Two small castors set how hard a scrubber's squeegee presses on the floor. Each needs a bracket that holds its stem behind the squeegee bar.
- The bar's top plate is 4 mm stainless and level; its top is the datum. The castor's upright axis stands 55 mm behind the plate's rear edge. The plate is about 35 mm wide there.
- Stem: M10, with a 5 mm jam nut below the bracket and a 50 mm hand knob above.
- The castor's 36 mm head sits 4 mm below the datum and must be able to rise by 15 mm.
- Load: 100 N upward, 200 N over bumps, at a wheel that touches the floor 22 mm behind the axis.
- Dirty water and detergent; 800 a year.

An angle does it: one leg stands on the plate and a flat top reaches back over the castor. It is laser-cut from 4 mm stainless 304, bent once and welded to the bar.

The leg's far face is 69 mm from the axis, so the 4 mm leg lands 10 to 14 mm in from the plate's edge, with room for a weld. The top's underside is 20 mm up. Raised by 15 mm, the head stands 11 mm above the plate, and with the jam nut that makes 16.

Bending in the leg sets the thickness. The lever is 67 mm to the axis plus 22 mm of trail. 200 N × 89 mm on a 36 mm width gives 185 MPa, near the 210 MPa at which 304 yields; 3 mm sheet would reach 330. It is the squeegee's tightest spot, to be watched in test. The stem hole is 11 mm, and the free corners are rounded to 12 mm.

The model, in build123d:

```python
"""Castor bracket. Its origin is on the castor's axis; its leg stands on the bar's top, toward +x."""

import math
from build123d import *

LOW, HIGH = ((Align.CENTER, Align.CENTER, a) for a in (Align.MIN, Align.MAX))
CUT = Mode.SUBTRACT
UP, DOWN, AHEAD, BACK, LEFT, RIGHT = (Vector(way) for way in ((0, 0, 1), (0, 0, -1), (1, 0, 0), (-1, 0, 0), (0, 1, 0), (0, -1, 0)))
AXIS = [(0, 0)]
CLEAR = {3: 3.4, 4: 4.5, 5: 5.5, 6: 6.6, 8: 9, 10: 11, 12: 13.5}
BAR_T = 4
CASTOR_BRACKET = (69, 36, 24)


def outline(points, plane=Plane.XY, grow=0):
    """A face through (u, v) or (u, v, corner radius), grown all round by so much."""
    spots, edges = [Vector(p[0], p[1]) for p in points], []
    turn = math.copysign(1, sum(a.cross(b).Z for a, b in zip(spots, spots[1:] + spots[:1])))
    for k, here in enumerate(spots):
        come, go = (here - spots[k - 1]).normalized(), (spots[(k + 1) % len(spots)] - here).normalized()
        out = [Vector(way.Y, -way.X) * turn for way in (come, go)]
        corner = here + (out[0] + out[1]) * (grow / (1 + out[0].dot(out[1])))
        radius = points[k][2] + grow * math.copysign(1, come.cross(go).Z * turn) if len(points[k]) > 2 and points[k][2] else 0
        back = radius * math.tan(math.radians(come.get_angle(go)) / 2)
        edges.append((corner - come * back, come, corner + go * back))
    path = []
    for (start, way, end), (following, _, _) in zip(edges, edges[1:] + edges[:1]):
        path += [Edge.make_tangent_arc(start, way, end)] if (end - start).length > 1e-6 else []
        path += [Edge.make_line(end, following)] if (following - end).length > 1e-6 else []
    face = Face(Wire(path))
    return plane * (face if face.normal_at().Z > 0 else -face)


def side(y):
    """The plane of x and z at that y; it faces -y."""
    return Plane.XZ.offset(-y)


def slab(points, thickness, plane=Plane.XY, mode=Mode.ADD):
    extrude(outline(points, plane), thickness, mode=mode)


def peg(d, length, *places, mode=Mode.ADD):
    """A cylinder along z from each place."""
    with Locations(*places or [Location()]):
        Cylinder(d / 2, length, align=LOW, mode=mode)


def block(x, y, z, radius=0, along=Axis.Z, mode=Mode.ADD):
    """A box over three ranges, rounded on its edges along one axis."""
    (x0, x1), (y0, y1), (z0, z1) = sorted(x), sorted(y), sorted(z)
    box = Solid.make_box(x1 - x0, y1 - y0, z1 - z0, Plane((x0, y0, z0)))
    add(box.fillet(radius, box.edges().filter_by(along) if along else box.edges()) if radius else box, mode=mode)


def pierce(d, spots, plane=Plane.XY, through=2000):
    """Holes square to a plane, right through."""
    peg(d, through, *(plane.location * Pos(u, v, -through / 2) for u, v in spots), mode=CUT)


def span(half):
    return -half, half


def strip(line, thickness):
    """The section of a bent strip: one face runs through (u, v) or (u, v, inside radius), the other lies to its left."""
    spots, near, far = [Vector(p[0], p[1]) for p in line], [], []
    ways = [(b - a).normalized() for a, b in zip(spots, spots[1:])]
    for spot, point, come, go in zip(spots, line, ways[:1] + ways, ways + ways[-1:]):
        other = spot + UP.cross(come + go) * (thickness / (1 + come.dot(go)))
        inner = point[2] if len(point) > 2 else 0
        radii = (inner + thickness, inner)[::1 if come.cross(go).Z > 0 else -1] if inner else (0, 0)
        near.append((spot.X, spot.Y, radii[0]))
        far.append((other.X, other.Y, radii[1]))
    return near + far[::-1]


reach, width, height = CASTOR_BRACKET
with BuildPart() as bracket:
    slab(strip([(reach, 0), (reach, height, BAR_T), (-width / 2, height)], BAR_T), width, side(width / 2))
    block((-width / 2, 2 * reach), span(width / 2), (0, height), 12, mode=Mode.INTERSECT)
    pierce(CLEAR[10], AXIS)

result = bracket.part
```
